For carrying a commode pail with about 90 N in it, a handle must swing up from lying flat, to either side, and stay in its pivots at every angle. From the middle of the pivot axis, the pail's two lugs are 3 mm thick and centred 140 mm out, with 4.5 mm holes; the rim's top is 4.5 mm below the axis, the pail's cover reaches 130 mm in radius, and feet of the chair's seat stand 150.5 mm out and must clear the folded handle. A slit plastic grip of 3.5 mm bore and 82 mm length snaps onto its middle, the pail is rinsed daily, and 60,000 handles are needed each year.

Hard-drawn spring steel wire, 3.5 mm thick, fits the grip and is springy enough to be spread into the lugs. Zinc plating protects it from daily rinsing.

The bow follows a circle of 147 mm radius, so folded flat it runs round the pail and clears the seat's feet by 1.7 mm. At the front it changes into a straight 136 mm from the pivots, about 85 mm long, which seats the 82 mm grip.

The wire is first formed with straight ends. These are sprung into the lugs from outside and then bent into hooks, 132.5 mm from the middle. To come out, a hook would have to turn sideways in its hole, which the other lug prevents, so the handle stays in at any angle. The hooks just clear the cover's edge. The bends at the lugs have a 7 mm radius, two wire diameters, so the hard wire doesn't crack.

The part in CadQuery (millimetres):

```python
"""Bail. Its straight ends are sprung into the lugs from outside, then bent up into hooks."""

from math import cos, radians, sin, tan
import cadquery as cq

BAIL_D, BAIL_R, BAIL_BEND_R = 3.5, 147, 7
BAIL_START, BAIL_SHOULDER = 3, 60  # degrees from a lug to where the bow joins its circle, and leaves it
HOOK_X, HOOK_L = 132.5, 14  # the bail's ends are turned up behind the lugs
BAIL_GRIP_Y, BAIL_SHOULDER_R = 136, 60  # the straight that carries the grip, and the bend into it


def polar(radius, angle):
    return radius * cos(radians(angle)), radius * sin(radians(angle))


BAIL_SWEEP = (BAIL_SHOULDER - BAIL_START) / 2
BAIL_BOW = [(BAIL_R / cos(radians(BAIL_START)), 0), polar(BAIL_R / cos(radians(BAIL_SWEEP)), -BAIL_START - BAIL_SWEEP),
            ((BAIL_R - BAIL_GRIP_Y * sin(radians(BAIL_SHOULDER))) / cos(radians(BAIL_SHOULDER)), -BAIL_GRIP_Y)]
BAIL_BOW_RADII = [BAIL_BEND_R, BAIL_R, BAIL_SHOULDER_R]


def bail_line(half, radii):
    """The corners and radii of the whole wire, from those of its right half."""
    return [cq.Vector(x, y) for x, y in half] + [cq.Vector(-x, y) for x, y in half[::-1]], radii + radii[::-1]


def bail_wire(corners, radii):
    path = cq.Workplane("XY").moveTo(corners[0].x, corners[0].y)
    for before, corner, after, radius in zip(corners, corners[1:], corners[2:], radii):
        along, onward = (corner - before).normalized(), (after - corner).normalized()
        setback = radius * tan(along.getAngle(onward) / 2)
        start, end = corner - along * setback, corner + onward * setback
        path = path.lineTo(start.x, start.y).tangentArcPoint((end.x, end.y), relative=False)
    path = path.lineTo(corners[-1].x, corners[-1].y).wire()
    return cq.Workplane("XZ", origin=corners[0].toTuple()).circle(BAIL_D / 2).sweep(path)


result = bail_wire(*bail_line([(HOOK_X, -HOOK_L), (HOOK_X, 0), *BAIL_BOW], [BAIL_BEND_R, *BAIL_BOW_RADII]))
```
